This plate closes the top of a drone's square centre box and carries half of each arm's bending load. Datum: plate centre, underside.

- Four hinge blocks on the diagonals. Each has M3 threads at radii 134.5, 155.5 and 176.5 mm, and two 4.94 mm pegs, 1 mm high, at radius 145 mm, all 13.5 mm either side of the diagonal. Each block pushes with 1370 N in the plate's plane.
- Standoffs, M3: x ±117.8, y ±45 and ±77 mm.
- Four 1.5 mm walls, centred 136 mm out, each with 10 mm tabs at ±53.5 mm.
- A 7 mm wide release lever on each diagonal; the plate stops it at radius 165.2 mm shut and 153.1 mm open.
- Cover on M3 press nuts (4.25 mm holes) at x ±101.5, y ±61.5 mm; boards are reached under it, within 180 mm across.
- Outdoors; 300 a year.

The lifting arms push the blocks inward, so the plate works mainly in compression in its own plane, and flat sheet does it if it doesn't buckle: 2 mm carbon-epoxy laminate, booked as phenolic laminate, routed from below in one setting.

The pegs sit in blind seats 1.2 mm deep, which leaves 0.8 mm of laminate and a closed top face. Two pegs share 1370 N; on 0.7 mm of full diameter that is 685 / (4.94 × 0.7) = 198 MPa if the screws' friction takes nothing. This is the spot to test.

Buckling is the other thing to test. Each side of the plate takes 1370 / √2 = 969 N on a strip 64 mm wide, and the two sides across y have no standoffs: only the block screws hold them down, 171 mm apart. At about 50 GPa such a strip buckles at 0.7 kN with hinged ends and at 2.9 kN with fixed ones, and the blocks' hold lies between. Load all four arms fully and watch these two sides for bowing.

At 278 mm square, 2.1 mm of plate remains outside the wall slots, and 1.6 mm where they are flared. The corners are cut to a 181.5 mm arc, just past the last block screws. The access opening is an octagon 150 mm across; its cut corners leave 48 mm of plate in front of each block, where a square one would leave 23.

The lever slots are 8.6 mm wide, and their ends are the lever's stops. Tab slots are flared 0.5 mm underneath, because the plate is lowered over eight tabs at once. Small holes for masts, aerials and spares fill the edge.

The part in build123d (millimetres):

```python
"""Top plate."""

import math
from build123d import *

M3_CLEAR = 3.2
LEAD_IN = 0.5
PLATE_W, PLATE_T = 278, 2
TOP_Z, BOX_H = 542, 44
BOTTOM_Z = TOP_Z - BOX_H - 2 * PLATE_T
CORNER_R = 181.5  # the cut corners are arcs about the centre
ARM_ANGLES = (225, 315, 45, 135)
WALL_AT = 136
TAB_AT = 53.5
TAB_SLOT = (11.2, 1.7)
HATCH_W, HATCH_FLAT = 150, 80  # access opening under the cover
PORT_SIZE, PORT_X, PORT_Y = (9, 13), 15, 118
SPARE_D = 3
SPARE_HOLES = [(-15, -123.5), (3.5, -123.5), (-6, -114), (-41, -113), (41, -113), (-15, 123.5), (3.5, 123.5),
               *[(i * x, j * y) for x, y in ((126, 15), (101, 19)) for i in (-1, 1) for j in (-1, 1)]]
AERIAL_D, AERIAL_HOLES = 4.5, [(-35, 123.5), (29, 123.5), (37.5, 123.5)]
MAST_D, MAST_HOLES = 6, [(-118.5, 0), (118.5, 0), (-25.5, 123.5)]
EAR_X = 101.5
EAR_Y = 61.5
PRESS_NUT_HOLE = 4.25
PIVOT_R = 184
PIVOT_Z = 512
BLOCK_ROWS, BLOCK_SCREW_Y = (-49.5, -28.5, -7.5), 13.5
PEG_X = -39
PEG_D = 5
PEG_SEAT = 1.2
LATCH_AT, LATCH_SWING = (-22.5, 11), 22
LEVER_FRONT = -18.8
LEVER_BACK = -23.2
LEVER_SLOT_W = 8.6
SPLAY = 20
STRUT_Y = 61
SKID_X = 285
SLEEVE_D = 42
SKID_Z = SLEEVE_D / 2
LEG_SCREWS = [(5, -16), (5, 16), (-15, 0)]  # the first two enter standoffs
SIDES = (-1, 1)
QUARTERS = [(-1, -1), (1, -1), (1, 1), (-1, 1)]
ON_BASE = (Align.CENTER, Align.CENTER, Align.MIN)


def turned(x, y, angle):
    c, s = math.cos(math.radians(angle)), math.sin(math.radians(angle))
    return x * c - y * s, x * s + y * c


def tan(angle):
    return math.tan(math.radians(angle))


def strut_x(z):
    return SKID_X - (z - SKID_Z) * tan(SPLAY)


def four(x, y):
    return [(i * x, j * y) for i, j in QUARTERS]


def block_screws(rows):
    return [turned(PIVOT_R + x, s * BLOCK_SCREW_Y, a) for a in ARM_ANGLES for x in rows for s in SIDES]


def block_pegs():
    return block_screws([PEG_X])


def leg_screws(screws):
    return [(i * (strut_x(BOTTOM_Z) + x), j * STRUT_Y + y) for i, j in QUARTERS for x, y in screws]


def outline(corners):
    """A polygon of (x, y) or (x, y, radius) corners."""
    points = [c[:2] for c in corners]
    if sum(a[0] * b[1] - b[0] * a[1] for a, b in zip(points, points[1:] + points[:1])) < 0:
        points.reverse()
    with BuildSketch() as sketch:
        Polygon(*points, align=None)
        for corner in corners:
            if len(corner) > 2:
                fillet(sketch.vertices().sort_by_distance(corner[:2])[0], corner[2])
    return sketch.sketch


def both_sides(half):
    """Corners on the right, bottom to top, and their mirror image on the left."""
    return half + [(-x, *rest) for x, *rest in reversed(half)]


def octagon(width, flat, radius):
    w, f = width / 2, flat / 2
    return outline(both_sides([(f, -w, radius), (w, -f, radius), (w, f, radius), (f, w, radius)]))


def tab_slots(wider=0):
    with BuildSketch() as slots:
        with PolarLocations(WALL_AT, 4), Locations((0, -TAB_AT), (0, TAB_AT)):
            SlotOverall(*[size + 2 * wider for size in TAB_SLOT], rotation=90)
    return slots.sketch


lever, behind = TOP_Z - PIVOT_Z - LATCH_AT[1], LATCH_AT[0] - LEVER_BACK
slot_out = PIVOT_R + LEVER_FRONT  # the shut lever rests on this end
slot_in = PIVOT_R + LATCH_AT[0] - behind / math.cos(math.radians(LATCH_SWING)) - lever * tan(LATCH_SWING)  # ends its swing
with BuildPart() as plate:
    with BuildSketch() as shape:
        Rectangle(PLATE_W, PLATE_W)
        Circle(CORNER_R, mode=Mode.INTERSECT)
        fillet(shape.vertices(), 3)
        add(octagon(HATCH_W, HATCH_FLAT, 30), mode=Mode.SUBTRACT)
        add(tab_slots(), mode=Mode.SUBTRACT)
        with PolarLocations((slot_in + slot_out) / 2, 4, start_angle=45):
            RectangleRounded(slot_out - slot_in, LEVER_SLOT_W, 0.8, mode=Mode.SUBTRACT)
        with Locations((PORT_X, 3.5 - PORT_Y), (PORT_X, PORT_Y)):
            RectangleRounded(*PORT_SIZE, 0.8, mode=Mode.SUBTRACT)
    extrude(amount=PLATE_T)
    for d, places in ((M3_CLEAR, block_screws(BLOCK_ROWS) + leg_screws(LEG_SCREWS[:2])), (PRESS_NUT_HOLE, four(EAR_X, EAR_Y)),
                      (SPARE_D, SPARE_HOLES), (AERIAL_D, AERIAL_HOLES), (MAST_D, MAST_HOLES)):
        with Locations(*places):
            Hole(d / 2)
    extrude(tab_slots(LEAD_IN), amount=LEAD_IN, taper=45, mode=Mode.SUBTRACT)
    with Locations(*block_pegs()):
        Cylinder(PEG_D / 2, PEG_SEAT, align=ON_BASE, mode=Mode.SUBTRACT)

result = plate.part
```
